A cart's front axle rocks 5 degrees each way on a fixed 30 mm pin. Please design the sleeve that holds its two bushes inside the axle.

From the sleeve's rear face:
- One flanged bronze bush enters from each end. Each is 38 mm outside, reaches 26 mm in, and has a 46 mm flange, 4 mm thick, on the end face.
- The pin leaves 100.3 mm between its shoulder and its end cap, for the sleeve, both flanges and 0.3 mm of end play.
- Two 6 mm cross plates, starting at 10 and 76 mm, are welded to the sleeve. Their holes will be cut to suit it. They sit in a square tube 84 mm wide inside.

Drive and braking try to pitch the axle on the pin with up to 475 N m. The bushes must stay in line after welding. 50 a year.

Alignment after welding is the real task, since two separately finished seats would be pulled out of line. So both seats are one straight 38 mm bore through the whole length. It is rough-bored to 36 mm on the lathe, which leaves 1 mm a side, and finished to the drawn 38 mm in the welded axle.

The sleeve is 92 mm long, which is the pin's 100.3 mm less two 4 mm flanges and 0.3 mm of end play. The bushes' middles in the bore are then 66 mm apart, and 475 N m puts about 7.2 kN on each. Over a bush 30 mm wide and 30 mm long that is 8 MPa.

I make the outside 54 mm. The 8 mm wall that remains after the finishing cut gives the cross plates something solid to weld to, and backs the 46 mm flanges completely. It still clears the square tube by 15 mm a side. S235 bar turns easily and welds without preheating.

The part in FreeCAD (millimetres):

```python
"""Pivot boss. Both bush seats are one bore, drawn at the size it is finished to after the axle is welded."""

import FreeCAD as App
import Part
from FreeCAD import Vector

BOSS_L, BUSH = 92, (30, 38, 30, 46, 4)  # bore, outside, length, flange, its thickness

outside = Part.makeCylinder(54 / 2, BOSS_L)
bore = Part.makeCylinder(BUSH[1] / 2, BOSS_L)
boss = outside.cut(bore)

# a lead-in chamfer on each edge
edge = 0.5
boss = boss.makeChamfer(edge, [e for e in boss.Edges if isinstance(e.Curve, Part.Circle)])

result = boss
Part.show(result)
```
